- Draws a strap tight under a work boot, on the boot's inner side.
- Datum: the underside of the sole.
- A ladder lock hangs there on the sole strap. Its fixed bar is 46 mm up, its other two bars 60 and 68 mm up; it is 4.8 mm thick and takes 25 mm webbing.
- A heel strap, 30 mm wide, crosses the boot with its middle 93 mm up. This part is sewn to it.
- Load: 345 N on the boot's outer side, less the friction round the sole, leaves about 135 N.
- The free end must not touch the ground or get trodden on.
- Mud, grit and water. 600 a year.

The strap has to slide through the lock when pulled and jam when let go. A plain length of 25 × 1.5 mm polyester webbing does that.

It comes down from the heel strap, passes through the lock's inner slot, over the middle bar and back through the outer slot. There its tail is pinched against the bar, and the 135 N tightens the grip.

Both ends reach 114 mm above the sole. The sewn end thus crosses the heel strap's full width. The tail points up, away from the ground, and leaves 44 mm above the lock to grip and to let out for a thicker sole. The cut length is about 126 mm, hot-cut so that wet grit can't fray the ends.

The part in build123d (millimetres):

```python
"""Stirrup pull strap.

The origin is the middle of the lock's fixed bar, 46 mm above the underside of the sole; x points up the boot and z away from it.
"""

import math
from collections import namedtuple
from build123d import *

WEBBING = 1.5
NARROW = 25
FOLD = 2.3  # tightest fold of webbing, at mid thickness
PLY = WEBBING + 0.1  # from one ply of a doubled strap to the next
STIRRUP_INNER = 114
STIRRUP_LOCK_Z = 46
LOCK_T = 4.8
LOCK_BARS = (0, 14, 22)


def sin(angle):
    return math.sin(math.radians(angle))


def cos(angle):
    return math.cos(math.radians(angle))


def tan(angle):
    return math.tan(math.radians(angle))


Cut = namedtuple("Cut", "a b normal")  # a straight line across the cloth at mid thickness
Run = namedtuple("Run", "cuts radius")  # a flat (radius 0) or a roll
Cloth = namedtuple("Cloth", "runs t")
Node = namedtuple("Node", "at radius normal")  # a fold of a strap; normal: that of the stretch after it, where it lies on something


def skin(rails):
    """Ruled faces between neighbours in a ring of edges."""
    return [Face.make_surface_from_curves(a, b) for a, b in zip(rails, rails[1:] + rails[:1])]


def draped(cloth):
    """The solid of a piece of cloth."""
    def corners(cut):
        half = cut.normal * (cloth.t / 2)
        return [cut.a + half, cut.b + half, cut.b - half, cut.a - half]

    faces = [Face(Wire.make_polygon(corners(cut))) for cut in (cloth.runs[0].cuts[0], cloth.runs[-1].cuts[-1])]
    for run in cloth.runs:
        lines = [list(line) for line in zip(*map(corners, run.cuts))]
        rails = [Edge.make_spline(line, parameters=list(range(len(line)))) if len(line) > 2 else Edge.make_line(*line) for line in lines]
        ring = skin(rails)
        if not run.radius:
            for k in (0, 2):
                ends = [Edge.make_line(lines[k][end], lines[k + 1][end]) for end in (0, -1)]
                ring[k] = Face(Wire([ends[0], rails[k], ends[1], rails[k + 1]]))
        faces += ring
    return Solid(Shell(faces))


def lying(plane, points):
    """Folds (x, z, radius) of a strap whose width lies along the frame's y."""
    at = [plane.from_local_coords((x, 0, z)) for x, z, _ in points]
    normals = [(b - a).cross(plane.y_dir).normalized() for a, b in zip(at, at[1:])] + [None]
    return [Node(p, point[2], n) for p, point, n in zip(at, points, normals)]


def strap(nodes, width, t=WEBBING):
    """Webbing that runs through the nodes."""
    ways = [(b.at - a.at).normalized() for a, b in zip(nodes, nodes[1:])]
    normal, runs = nodes[0].normal, []

    def square_end(point, way):
        half = normal.cross(way) * (width / 2)
        return Cut(point - half, point + half, normal)

    last = square_end(nodes[0].at, ways[0])
    for node, before, after in zip(nodes[1:], ways, ways[1:]):
        bisector = (after - before).normalized()
        turned = bisector * (2 * normal.dot(bisector)) - normal
        if node.normal is not None:
            turned = node.normal * math.copysign(1, node.normal.dot(turned))
        axis, angle = normal.cross(turned).normalized(), normal.get_angle(turned)
        sense = math.copysign(1, axis.cross(normal).dot(before))
        inward, onward = axis.cross(normal) * sense, axis.cross(turned) * sense
        setback = node.radius * tan(angle / 2)
        spans = [[(edge - (way * reach).dot(across)) / axis.dot(across) for edge in (-width / 2, width / 2)]
                 for way, reach, across in ((inward, -setback, normal.cross(before)), (onward, setback, turned.cross(after)))]
        centre, cuts = node.at - inward * setback - normal * (sense * node.radius), []
        for k in range(7):
            up = normal * cos(angle * k / 6) + axis.cross(normal) * sin(angle * k / 6)
            cuts.append(Cut(*(centre + up * (sense * node.radius) + axis * (p + (q - p) * k / 6) for p, q in zip(*spans)), up))
        if (cuts[0].a - last.a).length > 1e-4:
            runs.append(Run([last, cuts[0]], 0))
        runs.append(Run(cuts, node.radius))
        last, normal = cuts[-1], turned
    return Cloth([*runs, Run([last, square_end(nodes[-1].at, ways[-1])], 0)], t)


def reeved(inner, outer, under, over):
    """A strap that comes from +x, goes up through an adjuster's inner slot and down its outer one, where it jams."""
    low, high = under - WEBBING / 2, over + WEBBING / 2
    return [(inner, low - PLY, FOLD), (inner, high, FOLD), (outer, high, FOLD), (outer, low, FOLD)]


def through_lock():
    step = (LOCK_BARS[2] - LOCK_BARS[1]) / 2
    return reeved(LOCK_BARS[1] - step, LOCK_BARS[1] + step, -LOCK_T / 2, LOCK_T / 2)


def stirrup_pull_strap():
    """It draws the stirrup up under the sole, and its tail points away from the floor."""
    lock, top = through_lock(), STIRRUP_INNER - STIRRUP_LOCK_Z
    return strap(lying(Plane.XY, [(top, lock[0][1], 0), *lock, (top, lock[-1][1], 0)]), NARROW)


cloth = stirrup_pull_strap()

with BuildPart() as piece:
    add(draped(cloth))

result = piece.part
```
